- Anchors the gland of a robot's 36 mm cable conduit at the side of its turret.
- Datum: turret axis and underside; x forward, y to the left.
- Mounting wall: flat face at y −297, from x −195 to 45 and 47 to 140 high. M6 threads at x −72 and −3, each at heights 68 and 122; one M10 at x −172, height 120.
- Gland: M44 thread, 56 mm flange, axis along x at y −256, height 118.
- In front of x 41 the turret's wall is open only above height 80, and inward to y −212.
- Load: conduit tugging at 200 N along x.
- Oil mist; visible part of the arm.
- Make 200 a year.

The gland looks forward while the only wall to screw to faces sideways, so an angle is the natural shape: one strip of 3 mm S235, laser-cut and folded once.

The long side lies on the wall with four M6 screws near the load and the M10 at the tail. The short leg turns inward at x 50, 5 mm in front of the wall's end, and carries a 44.5 mm hole for the gland. Below height 80 the leg would run into the turret, so it is cut away up to 82. That leaves it 70 mm high, enough for the 56 mm flange. It stops 10.5 mm short of the opening's inner end.

The 200 N tug acts about 41 mm from the bend: 8.2 N m on a 70 × 3 section is 78 MPa, so the leg needs no rib.

The model, in CadQuery:

```python
"""Cable bracket. Screwed on the turret's duct; its leg carries the harness gland. In the turret's frame."""

import cadquery as cq

CLEAR = {3: 3.4, 4: 4.5, 5: 5.5, 6: 6.6, 8: 9, 10: 11, 12: 13.5, 16: 17.5, 20: 22}
DUCT_X, DUCT_Y, DUCT_FLOOR, CLAMP_AT = (-195, 45), -297, 80, (-256, 118)
DUCT_BOLTS, DUCT_BOLT = [(x, z) for x in (-72, -3) for z in (68, 122)], (-172, 120)
BRACKET_T, BRACKET_Z, BRACKET_LEG = 3, (48, 152), 76
GLAND_D = 50

CLAMP_X = DUCT_X[1] + 5

low, top = BRACKET_Z
middle = (low + top) / 2
outer_x, outer_y = CLAMP_X + BRACKET_T, DUCT_Y - BRACKET_T
leg_end = DUCT_Y - BRACKET_T / 2 + BRACKET_LEG

bracket = (
    cq.Workplane("XY", origin=(0, 0, low))
    .polyline([
        (DUCT_X[0], outer_y),
        (outer_x, outer_y),
        (outer_x, leg_end),
        (CLAMP_X, leg_end),
        (CLAMP_X, DUCT_Y),
        (DUCT_X[0], DUCT_Y),
    ])
    .close()
    .extrude(top - low)
    .edges(cq.selectors.NearestToPointSelector((CLAMP_X, DUCT_Y, middle)))
    .fillet(BRACKET_T)
    .edges(cq.selectors.NearestToPointSelector((outer_x, outer_y, middle)))
    .fillet(2 * BRACKET_T)
)

duct_clearance = (
    cq.Workplane("XY", origin=(DUCT_X[1] - 6, DUCT_Y - 10, 0))
    .box(100 - (DUCT_X[1] - 6), 10 - DUCT_Y, DUCT_FLOOR + 2, centered=False)
)

duct_face = cq.Workplane("XZ", origin=(0, DUCT_Y, 0))
bolt_holes = duct_face.pushPoints(DUCT_BOLTS).circle(CLEAR[6] / 2).extrude(BRACKET_T)
duct_bolt_hole = duct_face.pushPoints([DUCT_BOLT]).circle(CLEAR[10] / 2).extrude(BRACKET_T)

gland_hole = (
    cq.Workplane("YZ", origin=(CLAMP_X, 0, 0))
    .pushPoints([CLAMP_AT])
    .circle((GLAND_D - 5.5) / 2)
    .extrude(BRACKET_T)
)

result = bracket.cut(duct_clearance).cut(bolt_holes).cut(duct_bolt_hole).cut(gland_hole)
```
